To set a pipette's volume, the plunger's shaft of glass-filled PPS screws through this nut with a 7 mm thread of 1.6 mm lead, at up to 40 N mm; the nut then slides up to 21 mm down and back with each press, without turning. Heights run from the frame's stop face, a ring 9.8 mm inside and 11.8 mm outside, against which a spring lifts the nut with up to 4.3 N: below it, guides 12 mm long stand 10.44 mm apart at their middle and open by 0.55° toward both ends, and at the highest volume a clip on the shaft lies at −2.0 mm and the shaft's 8 mm shoulder at +21.9 mm. The nut must stop the clip after a quarter turn and the shoulder after 9¼ turns the other way; 40,000 a year, greased and steamed at 121 °C.

Any turning of the nut shows up as a volume error, so its flange fills the guides: 10.3 mm wide at the middle and 12 mm long, with flanks that follow the guides' draft. That leaves 0.07 mm a side. The corners touch 5.6 mm from the axis, so the nut can rock 2 × 0.07 / 5.6 rad = 1.4°, or 0.006 mm of shaft travel. At 40 N mm each corner takes 40 / 11.2 = 3.6 N.

The two end stops fix the height. The clip has 0.4 mm to rise, so the lower face lies at −1.6 mm, which is the flange's thickness. The shoulder has 14.8 mm to sink, so the upper face lies at +7.1 mm. A 9.3 mm barrel reaches up there through the frame's ring and gives 8.7 mm of thread, over five turns.

PEEK suits a part that slides on two sets of faces and goes through steam. It is moulded, with the thread on a core that unscrews.

The model, in OpenSCAD:

```openscad
// Adjusting nut. z = 0 is its lower face, 1.6 mm below the frame's stop face.

$fn = 96;

DRAFT = 0.55;
LEAN = tan(DRAFT);
LEAD_IN = 0.4;
SHAFT_THREAD = 7;
NUT_W = 10.3;
NUT_DEPTH = 12;
NUT_FLANGE = 1.6;
NUT_LENGTH = 8.7;
STEM_D = 9.3;
eps = 0.01;

waist = NUT_W / 2;
end = NUT_DEPTH / 2;

// A chamfer's length along a drafted face, across and along the draw
across = LEAD_IN * sin(DRAFT);
along = LEAD_IN * cos(DRAFT);

module flange() {  // its flanks follow the draft of the frame's guides
    corner = waist + LEAN * end;
    linear_extrude(NUT_FLANGE)
        polygon([
            [waist, 0],
            [corner - across, end - along],
            [corner - LEAD_IN, end],
            [-corner + LEAD_IN, end],
            [-corner + across, end - along],
            [-waist, 0],
            [-corner + across, -end + along],
            [-corner + LEAD_IN, -end],
            [corner - LEAD_IN, -end],
            [corner - across, -end + along]
        ]);
}

// A stem with draft: STEM_D across at its end, wider toward the flange
module stem() {
    tip = STEM_D / 2;
    root = tip + LEAN * (NUT_LENGTH - NUT_FLANGE);
    rotate_extrude()
        polygon([
            [0, 0],
            [root, 0],
            [root, NUT_FLANGE],
            [tip + across, NUT_LENGTH - along],
            [tip - LEAD_IN, NUT_LENGTH],
            [0, NUT_LENGTH]
        ]);
}

difference() {
    union() {
        flange();
        stem();
    }
    translate([0, 0, -eps])
        cylinder(d = SHAFT_THREAD, h = NUT_LENGTH + 2 * eps);
}
```
